Four times in one machine, a keyed hub and a ball bearing share a shaft, 25 mm thick at the bearing, and an M10 bolt in the shaft's end clamps them together. This part keeps them apart.

- From the bearing's face to the hub's face: 20 mm.
- The bearing is a 6205. Only its inner ring, 33.6 mm outside, may be touched. It sits 8 mm deep in a 52 mm housing bore, and at three of the places a circlip whose eyes reach in to 41.8 mm diameter lies against it.
- Two of the hubs have a 35 mm bore that opens to 37 mm at the face, with a keyway reaching 20.8 mm from the axis.
- Clamping force about 25 kN.
- It turns with the shaft, at up to 2,570 r/min.
- 1,200 a year, one design for all four places.

The two ends need different diameters, so the spacer is stepped. Towards the bearing it is 33 mm across: inside the 33.6 mm inner ring, and well clear of the circlip's eyes. Towards the hub it has a 42 mm rim, because a 33 mm end would drop into the 37 mm mouth of the larger hubs. The rim also covers their keyway, but for its two outer corners.

That rim is 6 mm thick. The slim part is 14 mm long and goes 8 mm into the housing, so the rim stays 6 mm outside it.

On the larger hubs the contact ring from 37 to 42 mm has 310 mm², less some 20 for the keyway: 25,000 / 290 = 86 MPa. The nose, with 356 mm², sees 70 MPa. C45 takes both easily. It is turned from bar in one chucking and zinc-plated, with a 25.2 mm bore that slides on the shaft.

The part in FreeCAD (millimetres):

```python
"""Spacer."""

import FreeCAD as App
import Part
from FreeCAD import Vector

B6205 = (25, 52, 15)
SPACER_L, SPACER_D, SPACER_NOSE, SPACER_RIM = 20, 42, 33, 6


def section(*corners):
    """A half section (radius, height), ready to revolve about z."""
    points = [Vector(r, 0, z) for r, z in corners]
    return Part.Face(Part.makePolygon(points + points[:1]))


bore = B6205[0] / 2 + 0.1
spacer = section(
    (bore, 0),
    (SPACER_D / 2, 0),
    (SPACER_D / 2, SPACER_RIM),
    (SPACER_NOSE / 2, SPACER_RIM),
    (SPACER_NOSE / 2, SPACER_L),
    (bore, SPACER_L),
).revolve(Vector(0, 0, 0), Vector(0, 0, 1), 360)

result = spacer
Part.show(result)
```
